This stiff cover, two a year, is driven up and down 20 mm by a rod to pump electrolyte and pull six links in a soft robot's bell. From the rod's axis and the bellows' upper glue face (radius 44 to 50 mm), the 6 mm rod ends 60 mm up with an M3 thread, and a rubber cuff of 7.9 mm outside diameter and 0.9 mm wall ends 3.3 mm below its top. Six 2 mm link pins lie tangentially at radius 66 mm, 4 mm below the face and 60° apart, in forks 5.4 mm wide. The rod gives 23 N at mid-stroke, at most 3.8 N a link, and the pump 1.8 kPa; at least 0.25 L of air must stay inside, though the rest escapes on filling, and a thin silicone skin, 71 mm above the face at the top of the stroke, may sink onto this part.

The rod's end, 60 mm above the bellows, sets the height, and the trapped air asks for a closed crown. A hemisphere of 54 mm radius on a 10 mm skirt gives both with a 0.8 mm wall. It is printed in resin, since two a year justify no mould.

- A 2 mm hole at the hemisphere's foot lets air out down to that level. Above it 2/3 × π × 53.2³ = 0.32 L stays, less the room of the rod and its sleeve.
- The central boss seats the rod 3 mm deep and reaches 4 mm further down, over the rubber cuff. Its 7.4 mm bore squeezes the 0.9 mm wall by about a quarter, so air cannot leave past the screw.
- The screw's head is sunk in a smooth button, because the skin lies on it.
- A 1.2 mm flange reaches radius 67 mm for six lugs, each 5 mm wide. A 5 mm strip of it alone would see 3.8 × 12 / (5 × 1.2² / 6) = 38 MPa, so a gusset 20 mm high ties each lug to the dome.
- A short ring below the flange centres the bellows.

CAD program (build123d, mm):

```python
"""Pump dome. The flange's underside lies on z = 0."""

import math
from build123d import *

LEVERS = [45 + 60 * k for k in range(6)]
VALVE_AZIMUTH = 135
ROD_D = 6
RUN, PIN_FIT = 0.3, 0.1  # play of a printed eye; play of the socket on the rod, which the screw holds
DOME_R, DOME_WALL, DOME_SKIRT = 54, 0.8, 10
FLANGE_R, FLANGE_T, GUSSET_H, GUSSET_W = 67, 1.2, 20, 2
DOME_SEAT, DOME_SOCKET, DOME_BOSS_D = 60, 3, 10  # the rod's top above the flange's underside, and its socket
CUFF_BORE, CUFF_DEPTH, CUFF_LEAD_IN = 7.4, 4, 0.5  # the boss goes over the sleeve's upper cuff and squeezes it a quarter, so that no air leaves by the screw
BUTTON_R, BUTTON_H, DOME_SCREW_SUNK = 25, 1.5, 2  # the bell's crown lies on this smooth boss at the top of the stroke; the screw is sunk in it
BLEED_D, BLEED_ANGLE = 2, 90  # from the pole: air leaves here on filling, so that electrolyte fills the pump up to this level; what stays above it steadies the robot
BELLOWS_FOOT = 44
LUG_R = 66
LUG_DROP = 4
LEVER_W = 5
EYE_R = 3
PIN_D = 2


def turned(points):
    """A half section (r, z) revolved about Z."""
    with BuildPart() as part:
        with BuildSketch(Plane.XZ):
            with BuildLine():
                Polyline(points, close=True)
            make_face()
        revolve(axis=Axis.Z)
    return part.part


def eye(d, width, lead=0.3):
    """A pin hole along z with a lead-in at each end."""
    r, h = d / 2, width / 2
    return turned([(0, -h), (r + lead, -h), (r, lead - h), (r, h - lead), (r + lead, h), (0, h)])


boss_z, inner, top = DOME_SEAT - DOME_SOCKET, DOME_R - DOME_WALL, DOME_SKIRT + DOME_R + BUTTON_H
mouth, cuff = boss_z - CUFF_DEPTH, CUFF_BORE / 2
in_wall = math.sqrt((DOME_R - DOME_WALL / 2) ** 2 - (GUSSET_H - DOME_SKIRT) ** 2)
with BuildPart() as lug:
    with BuildSketch(Plane.XZ):
        with Locations((LUG_R, -LUG_DROP)):
            Circle(EYE_R)
        with BuildLine():
            Polyline((LUG_R - EYE_R, -LUG_DROP), (LUG_R + EYE_R, -LUG_DROP), (FLANGE_R - 0.5, FLANGE_T), (LUG_R - 6, FLANGE_T), (LUG_R - 6, 0), close=True)
        make_face()
    extrude(amount=LEVER_W / 2, both=True)
    with BuildSketch(Plane.XZ):
        with BuildLine():
            Polyline((FLANGE_R - 0.5, 0), (FLANGE_R - 0.5, FLANGE_T), (in_wall, GUSSET_H), (DOME_R - DOME_WALL / 2, DOME_SKIRT), (DOME_R - DOME_WALL / 2, 0), close=True)
        make_face()
    extrude(amount=GUSSET_W / 2, both=True)
    add(Pos(LUG_R, 0, -LUG_DROP) * Rot(90, 0, 0) * eye(PIN_D + RUN, LEVER_W), mode=Mode.SUBTRACT)
with BuildPart() as dome:
    with BuildSketch(Plane.XZ):
        with Locations((0, DOME_SKIRT)):
            Circle(DOME_R)
            Circle(inner, mode=Mode.SUBTRACT)
            Rectangle(DOME_R, DOME_R, align=Align.MIN, mode=Mode.INTERSECT)
        with Locations((inner, 0)):
            Rectangle(DOME_WALL, DOME_SKIRT, align=Align.MIN)
        with Locations((BELLOWS_FOOT - 1.5, 0)):
            Rectangle(FLANGE_R - BELLOWS_FOOT + 1.5, FLANGE_T, align=Align.MIN)
        with Locations((BELLOWS_FOOT - 1.5, -0.8)):  # pilot of the bellows
            Rectangle(1.5, 0.8, align=Align.MIN)
        with Locations((0, mouth)):
            Rectangle(DOME_BOSS_D / 2, CUFF_DEPTH + DOME_SOCKET + 3, align=Align.MIN)
        with BuildSketch(Plane.XY, mode=Mode.PRIVATE) as button:
            with Locations((0, top - BUTTON_R)):
                Circle(BUTTON_R)
            with Locations((0, top - BUTTON_H - 2.3)):
                Rectangle(BUTTON_R, BUTTON_R, align=Align.MIN, mode=Mode.INTERSECT)
        add(button.sketch)
    revolve(axis=Axis.Z)
    socket, sunk = (ROD_D + PIN_FIT) / 2, top - DOME_SCREW_SUNK
    add(turned([(0, mouth), (cuff + CUFF_LEAD_IN, mouth), (cuff, mouth + 2 * CUFF_LEAD_IN), (cuff, boss_z), (socket + 0.4, boss_z), (socket, boss_z + 0.4), (socket, DOME_SEAT),
                (1.7, DOME_SEAT), (1.7, sunk), (3.1, sunk), (3.1, top - 0.8), (4.4, top), (0, top)]), mode=Mode.SUBTRACT)
    with Locations(Rot(0, 0, VALVE_AZIMUTH) * Pos(0, 0, DOME_SKIRT) * Rot(0, BLEED_ANGLE, 0) * Pos(0, 0, DOME_R)):
        Cylinder(BLEED_D / 2, 4 * DOME_WALL, mode=Mode.SUBTRACT)
    with PolarLocations(0, len(LEVERS), LEVERS[0]):
        add(lug.part)

result = dome.part
```
